A 24 V motor sits in an aluminium shell, 56 mm across, whose open end needs a cap that carries the supply socket. Neither pole may touch the frame.

In mm from the shell's mouth: bore 45, 14.5 deep; 44 x 2 O-ring in the shell's groove at 12; motor at 15.5, its two tabs from 8.5, 14 off the axis. At 8 an M3 set screw holds the cap; its 2 mm dog reaches in to radius 21.2.

The socket has an M10x0.75 thread 9 long, with a flat 4.3 from its axis, and must not turn with the plug. Its nut is 16 across flats and 5 high, and the spanner 22 across.

Two leads, 2.9 over their sleeves, run from socket to tabs. Keep shaking off their solder. The fitter turns the cap once by hand to coil them, then pushes it in.

IP44, -20 to +55 °C, 4,000 a year.

Glass-filled nylon insulates both poles from the shell, and injection moulding forms the lead clips and the socket's D-hole in the same shot.

The skirt is 44.75 mm across and 14.5 mm long, so it passes the O-ring and stops 1 mm short of the motor. Its 40 mm bore leaves room for the coiled leads, and its rim is rounded 0.8 mm where they slide over it.

The floor is 3 mm thick. With the 5 mm nut that uses 8 of the socket's 9 mm of thread. The D-hole, 10.2 x 9.5 mm, stops the socket from turning.

Two clips hold the sleeved leads in straight slots, 2.5 mm wide, which squeeze each sleeve by 0.4 mm. A 2.9 mm seat behind a 2.5 mm throat would not strip off the tool: for that undercut, 0.2 mm a side, the inner prong, 2 mm thick, would have to bend 0.2 mm within a length of 2.2 mm, a strain of about 12%, and this nylon breaks at about 3%. The slots open toward their mouths by 1° a side, so the tool draws straight out. The clips leave 24 mm across for the spanner.

The hole for the dog is drilled 1.1 mm deep and stays blind, so no water enters there. A hundred ribs, 0.5 mm high, give fingers a grip for the turn.

The model, in FreeCAD:

```python
"""Cap. Z = 0 is at the shell's mouth and +Z points out of the shell, so depths into the shell are negative."""

import FreeCAD as App
import Part
from FreeCAD import Vector
from math import cos, radians, sin, sqrt, tan

EDGE = 0.5
DRAFT = 1
SET_SCREW_Z = 8
CAP_D, CAP_L, CAP_RIBS, CAP_RIB_W, CAP_RIB_H, CAP_RIB_L = 47, 12, 100, 0.9, 0.5, 9
CAP_SEAT = 45
CAP_PLAY = 0.25
CAP_SPIGOT = 14.5
CAP_BORE = 40
CAP_WALL = 3
SOCKET_THREAD = 10
DOG_HOLE = 2.2
SET_SCREW_TIP_R = 21.2
SOCKET_FLAT = 4.3
SOCKET_PLAY = 0.2
CLIP_R, CLIP_TURN, CLIP_Z, CLIP_IN_R, CLIP_W, CLIP_T, CLIP_H = 16, 160, 5, 12.5, 9, 1.5, 7
LEAD_D, CLIP_SLOT = 2.9, 2.5  # the slot holds the sleeved lead by squeezing it, without an undercut
WIRE_EDGE = 0.8  # radius of the edges that a lead slides over
AXIS = Vector(0, 0, 1)


def drafted(d, z0, z1, angle):
    """A boss or core that is d across at z0 and narrows toward z1."""
    height = abs(z1 - z0)
    wide, narrow = d / 2, d / 2 - height * tan(radians(angle))
    if z1 > z0:
        return Part.makeCone(wide, narrow, height, Vector(0, 0, z0))
    return Part.makeCone(narrow, wide, height, Vector(0, 0, z1))


def rim(part, d, z):
    """The circular edges of one diameter at the given height."""
    circles = [e for e in part.Edges if isinstance(e.Curve, Part.Circle)]
    return [e for e in circles if abs(2 * e.Curve.Radius - d) + abs(e.Curve.Center.z - z) < 1e-4]


def level(part, z):
    """All edges at one height."""
    return [e for e in part.Edges if abs(e.CenterOfMass.z - z) < 0.01]


def rectangle(x, length, width, z):
    """A rectangular wire centred at x."""
    a, b = length / 2, width / 2
    corners = [(x - a, -b), (x + a, -b), (x + a, b), (x - a, b), (x - a, -b)]
    return Part.makePolygon([Vector(px, py, z) for px, py in corners])


def rounded_rectangle(x, length, width, radius, z):
    """A rectangular wire with round corners, centred at x."""
    a, b = length / 2 - radius, width / 2 - radius
    centres = [(x + a, b), (x - a, b), (x - a, -b), (x + a, -b)]
    arcs = [
        Part.makeCircle(radius, Vector(cx, cy, z), AXIS, 90 * i, 90 * i + 90)
        for i, (cx, cy) in enumerate(centres)
    ]
    edges = []
    for i, arc in enumerate(arcs):
        following = arcs[(i + 1) % 4]
        start = arc.valueAt(arc.LastParameter)
        end = following.valueAt(following.FirstParameter)
        edges += [arc, Part.makeLine(start, end)]
    return Part.Wire(edges)


def lead_clip():  # a slotted rib between the cap's floor and wall, clear of the nut's spanner
    floor = CAP_L - CAP_WALL
    middle = CLIP_IN_R + CLIP_W / 2
    inset = CLIP_H * tan(radians(DRAFT))
    root = rounded_rectangle(middle, CLIP_W, CLIP_T, EDGE, floor)
    tip = rounded_rectangle(middle, CLIP_W - 2 * inset, CLIP_T - 2 * inset, EDGE - inset, floor - CLIP_H)
    clip = Part.makeLoft([tip, root], True, True)

    half = CLIP_SLOT / 2
    bend, below = CLIP_Z + LEAD_D / 2 - half, CLIP_Z - CLIP_H
    wide = half + (bend - below) * tan(radians(DRAFT))  # opens toward the mouth, so that the tool draws out
    left = Vector(CLIP_R - half, -CLIP_T, bend)
    top = Vector(CLIP_R, -CLIP_T, bend + half)
    right = Vector(CLIP_R + half, -CLIP_T, bend)
    sides = Part.makePolygon([
        right,
        Vector(CLIP_R + wide, -CLIP_T, below),
        Vector(CLIP_R - wide, -CLIP_T, below),
        left,
    ])
    slot = Part.Face(Part.Wire(sides.Edges + [Part.Arc(left, top, right).toShape()]))
    clip = clip.cut(slot.extrude(Vector(0, 2 * CLIP_T, 0)))

    mouth = sorted(level(clip, floor - CLIP_H), key=lambda edge: abs(edge.CenterOfMass.x - CLIP_R))[:2]
    return clip.makeFillet(WIRE_EDGE, mouth)


def d_section(play=0):
    """The socket's thread with its flat."""
    radius = (SOCKET_THREAD + play) / 2
    flat = SOCKET_FLAT + play / 2
    half = sqrt(radius**2 - flat**2)
    start, end = Vector(half, -flat, 0), Vector(-half, -flat, 0)
    arc = Part.Arc(start, Vector(0, radius, 0), end).toShape()
    return Part.Face(Part.Wire([arc, Part.makeLine(end, start)]))


def cap_moulding():
    cap = drafted(CAP_D, 0, CAP_L, DRAFT)
    cap = cap.makeFillet(0.8, level(cap, CAP_L))

    inset = CAP_RIB_L * tan(radians(DRAFT))
    rib = Part.makeLoft([
        rectangle(CAP_D / 2, 2 * CAP_RIB_H, CAP_RIB_W, 0),
        rectangle(CAP_D / 2, 2 * (CAP_RIB_H - inset), CAP_RIB_W - 2 * inset, CAP_RIB_L),
    ], True, True)
    ribs = [rib.rotated(Vector(), AXIS, (180 + 360 * i) / CAP_RIBS) for i in range(CAP_RIBS)]

    spigot = drafted(CAP_SEAT - CAP_PLAY, 0, -CAP_SPIGOT, 0.6)
    spigot = spigot.makeChamfer(0.8, level(spigot, -CAP_SPIGOT))
    cap = cap.multiFuse(ribs + [spigot]).removeSplitter()

    core = drafted(CAP_BORE, -CAP_SPIGOT, CAP_L - CAP_WALL, DRAFT)
    core = core.makeFillet(1, level(core, CAP_L - CAP_WALL))
    cap = cap.cut(core)
    cap = cap.makeFillet(WIRE_EDGE, rim(cap, CAP_BORE, -CAP_SPIGOT))
    cap = cap.cut(d_section(SOCKET_PLAY).extrude(Vector(0, 0, CAP_L)))

    clip = lead_clip()
    clips = [clip.rotated(Vector(), AXIS, CLIP_TURN + turn) for turn in (0, 180)]
    cap = cap.multiFuse(clips).removeSplitter()

    # the clips' joints with the wall; the fillet runs on along the floor
    along = Vector(cos(radians(CLIP_TURN)), sin(radians(CLIP_TURN)), 0)
    across = Vector(-along.y, along.x, 0)
    joints = [
        e for e in cap.Edges
        if CAP_BORE / 2 - 1 < abs(e.CenterOfMass.dot(along)) < CAP_BORE / 2
        and abs(e.CenterOfMass.dot(across)) < CLIP_T / 2 + 0.1
    ]
    return cap.makeFillet(EDGE, joints)


dog_hole = Part.makeCylinder(
    DOG_HOLE / 2, CAP_D - SET_SCREW_TIP_R, Vector(-SET_SCREW_TIP_R, 0, -SET_SCREW_Z), Vector(-1, 0, 0)
)

result = cap_moulding().cut(dog_hole)
Part.show(result)
```
